On a hand-worked teaching arm the wrist bends through 98° about this pivot, which pupils fit and remove with a small screwdriver. Measured each way from the joint's middle, the forearm's bracket reaches 10.5 mm and has a bore of 5.8 mm at its narrowest, in the middle, and the wrist's two cheeks follow from 10.7 mm, with 5.78 mm bores and recesses 10.6 mm across whose floors lie at 13.2 mm. The joint carries up to 50 N across the pivot, must not be pinched when tightened, and is closed at one end by a steel washer of 2.7 × 8 × 0.5 mm under a 2.3 × 8 mm thread-forming screw; the kit sells 50,000 a year.

The bracket's bore is narrowest in the middle, so fifty newtons press there, between cheeks 21.4 mm apart, and bend a 5.6 mm pin by about 270 N mm. With the hole inside it that is about 17 MPa, so moulded ABS serves and no steel pin is needed. The same 5.6 mm leaves about 0.2 mm of running play in the bores.

The shank is 26.4 mm long, exactly from one recess floor to the other. The screw therefore clamps the washer on the pin's end, and the 0.2 mm gaps beside the bracket take up the moulding tolerance, so the joint is not pinched. The head is 10 mm across and lies in the other recess. A plain round pin would turn with the screw in these running fits, and pupils could neither tighten nor undo it reliably. So the shank has a key under the head, 1.6 mm wide, 2 mm long and 1.2 mm high. I ask the designer of that cheek for a notch in its bore, 1.8 mm wide, 1.4 mm deep and right through; without it the head cannot seat. The cheek is 2.5 mm thick there, so the key stays clear of the bracket.

The mould parts along the axis, and two side cores hollow the pin from its ends, since a solid bar would sink and go out of round. A single 1.8 mm core, run 20 mm deep from the screw's end, would be 11 times as long as it is thick and held at one end only, where about 5 times is the usual limit, so the melt could bend it and make the wall uneven. I therefore run the 1.8 mm screw hole 9 mm deep, 5 times its width, and the screw enters it by 7.5 mm. The second core comes 17 mm in from the head. It is 3.4 mm thick at its root, so again 5 times, and tapers to 2.8 mm at its tip, which lets it draw easily and leaves more wall where the bracket presses. The wall is 1.9 mm round the screw hole and 1.1 to 1.4 mm round the other. Between the holes stays a web of 2.8 mm, the thickest spot in the shank but only half as thick as a solid bar. A small chamfer leads the pin in.

CAD program (CadQuery, mm):

```python
"""Wrist pin."""

import cadquery as cq

PILOT = 1.8
WRIST_PIN_D = 5.6
CARRIER_Z = (10.7, 14)
KEY_WIDE, KEY_LONG, KEY_HIGH = 1.6, 2, 1.2
SCREW_HOLE = 9
HEAD_CORE_D, HEAD_CORE_TIP_D, HEAD_CORE = 3.4, 2.8, 17  # each core is 5 times as long as it is thick at its root

WRIST_PIN_END = CARRIER_Z[1] - 0.8

r = WRIST_PIN_D / 2
head = -WRIST_PIN_END - 2.4

pin = (
    cq.Workplane("XY")
    .polyline([
        (head, 0),
        (-WRIST_PIN_END - 2.1, 5),
        (-WRIST_PIN_END - 0.05, 5),
        (-WRIST_PIN_END, r),
        (WRIST_PIN_END - 0.4, r),
        (WRIST_PIN_END, r - 0.4),
        (WRIST_PIN_END, 0),
    ])
    .close()
    .revolve(360, (0, 0, 0), (1, 0, 0))
    .edges("%CIRCLE")
    .edges("<X")
    .fillet(1)
)

# the key lies on the mould's parting, and stands in a notch of the cheek
key = cq.Workplane("XY").box(KEY_LONG + 1, r + KEY_HIGH, KEY_WIDE).translate(
    (-WRIST_PIN_END + (KEY_LONG - 1) / 2, (r + KEY_HIGH) / 2, 0)
)
screw_hole = cq.Workplane("YZ", origin=(WRIST_PIN_END, 0, 0)).circle(PILOT / 2).extrude(-SCREW_HOLE)

# the tapered hole from the head; a web parts it from the screw hole
head_core = (
    cq.Workplane("XY")
    .polyline([
        (head - 1, 0),
        (head - 1, HEAD_CORE_D / 2),
        (head, HEAD_CORE_D / 2),
        (head + HEAD_CORE, HEAD_CORE_TIP_D / 2),
        (head + HEAD_CORE, 0),
    ])
    .close()
    .revolve(360, (0, 0, 0), (1, 0, 0))
)

result = pin.union(key).cut(screw_hole).cut(head_core)
```
